Third of four reductions in a small push actuator: one compound gear that takes 4:1 in and gives 3:1 out. Axial positions run rearward from the front thrust face.

- Runs on a fixed 1 mm steel pin, between thrust faces at 0 and 4.7 mm. The front one is 3.1 mm across.
- Driven by an 11-tooth PA6 pinion: module 0.3, shift +0.3, centres 8.25 mm, teeth up to 1.9 mm. The wheel moulded with it, 13.9 mm across, passes in front of this gear with its rear face at -0.3 mm; the front thrust face is cut back on that side to clear it.
- Drives a 30-tooth wheel in glass-filled PA6: module 0.5, shift -0.3, centres 10 mm, teeth from 2.2 to 4.5 mm, 15.7 mm across. It passes behind this gear's larger teeth.
- All teeth 20°.
- Worst load: 50 mN m with the motor stalled; up to about 215 rpm unloaded.
- Greased once for 10,000 press cycles, -10 to 40 °C.
- 200,000 a year.

Both neighbours are nylon, so this gear is acetal: unlike plastics wear each other less, and acetal runs well on a greased steel pin. Moulding makes wheel and pinion in one piece.

The small end is loaded hardest. On its 2.5 mm pitch radius, 50 mN m gives 20 N, against 50 / 6.6 = 7.6 N at the wheel. The pinion has ten teeth with a shift of +0.3 and rounded roots; the tooth stress, estimated at under 50 MPa, is to be tested.

The 44-tooth wheel is 1.7 mm wide, which leaves 0.4 mm to the driven wheel behind it. The whole gear is 4.5 mm long and so has 0.2 mm of end play. Its 1.05 mm bore is countersunk at the rear, where it goes onto the pin.

Three gates, spread evenly on the front face, help keep the wheel round. They sit in dimples 0.3 mm deep, so their stubs don't rub.

The part in CadQuery (millimetres):

```python
"""Third gear. z = 0 is its front face, 0.1 mm behind the front thrust face with the end play shared; the rear is toward -z."""

from math import acos, cos, pi, radians, sin, tan
import cadquery as cq

PLAY = 0.1
LEAD_IN = 0.3
PRESSURE_ANGLE, SHIFT, BACKLASH, TOOTH_ROOT_R = 20, 0.3, 0.15, 0.3  # pinions shifted out, wheels in; backlash and root radius in modules
STAGES = [(0.3, 9, 46), (0.3, 11, 45), (0.3, 11, 44), (0.5, 10, 30)]  # module, pinion, wheel
WHEEL_Y = [-10.3, -8.9, -7.4, -5.3]  # front faces, measured rearward from the actuator's middle
WHEEL_W = [1, 1.1, 1.7, 2.3]
PIN_D = 1
GEAR_PLAY = 0.05
GATE_D, GATE_STUB, DIMPLE_D, DIMPLE_DEPTH = 0.6, 0.2, 1.4, 0.3  # the pin gates tear off below the gears' faces
GATE_RING = 3.4
GATES = 3  # three keep a fine wheel round


def pinion_end(stage):
    """Depth at which the pinion of a stage ends, just behind its wheel."""
    return WHEEL_Y[stage] + WHEEL_W[stage] + PLAY


def gear_outline(module, teeth, shift):
    """Involute spur gear with rounded roots and one tooth on +x."""
    alpha, pitch = radians(PRESSURE_ANGLE), module * teeth / 2
    base, root, tip = pitch * cos(alpha), pitch + module * (shift - 1.25), pitch + module * (shift + 1)
    form = root + TOOTH_ROOT_R * module
    start = max(base, form)

    def half(r):
        roll = acos(min(base / r, 1))
        return (pi / 2 + 2 * shift * tan(alpha) - BACKLASH / 2) / teeth + tan(alpha) - alpha - tan(roll) + roll

    def point(r, angle, k):
        angle += 2 * pi * k / teeth
        return cq.Vector(r * cos(angle), r * sin(angle), 0)

    def flank(r, side, k):
        return point(r, side * half(r), k)

    def foot(side, k):
        return point(root, side * (half(form) + (form - root) / root), k)

    edges = []
    for k in range(teeth):
        for side in (-1, 1):
            edges.append(cq.Edge.makeThreePointArc(*(flank(r, side, k) for r in (start, (start + tip) / 2, tip))))
            if form < base:
                edges.append(cq.Edge.makeLine(flank(form, side, k), flank(base, side, k)))
            edges.append(cq.Edge.makeTangentArc(foot(side, k), foot(side, k) - foot(-side, k + side), flank(form, side, k)))
        edges.append(cq.Edge.makeLine(flank(tip, -1, k), flank(tip, 1, k)))
        edges.append(cq.Edge.makeLine(foot(1, k), foot(-1, k + 1)))
    return cq.Workplane("XY").add(cq.Wire.combine(edges, 1e-6)[0]).toPending()


def gate_dimples():
    """Dimples in a face, each round the stub of a gate."""
    stub_top = GATE_STUB - DIMPLE_DEPTH
    dimple = (
        cq.Workplane("XZ")
        .polyline([
            (0, 0),
            (DIMPLE_D / 2, 0),
            (DIMPLE_D / 2 - PLAY, -DIMPLE_DEPTH),
            (GATE_D / 2, -DIMPLE_DEPTH),
            (GATE_D / 2, stub_top),
            (0, stub_top),
        ])
        .close()
        .revolve(360, (0, 0), (0, 1))
        .val()
    )
    return cq.Workplane("XY").polarArray(GATE_RING, 0, 360, GATES).eachpoint(lambda loc: dimple.moved(loc))


stage = 2

(module, _, large), (next_module, small, _) = STAGES[stage:stage + 2]
length = pinion_end(stage + 1) - WHEEL_Y[stage]

wheel = gear_outline(module, large, -SHIFT).extrude(-WHEEL_W[stage])
pinion = gear_outline(next_module, small, SHIFT).extrude(-length)

result = (
    wheel.union(pinion)
    .faces("<Z")
    .workplane(origin=(0, 0, -length))
    .cskHole(PIN_D + GEAR_PLAY, PIN_D + 2 * LEAD_IN, 90)
    .cut(gate_dimples())
)
```
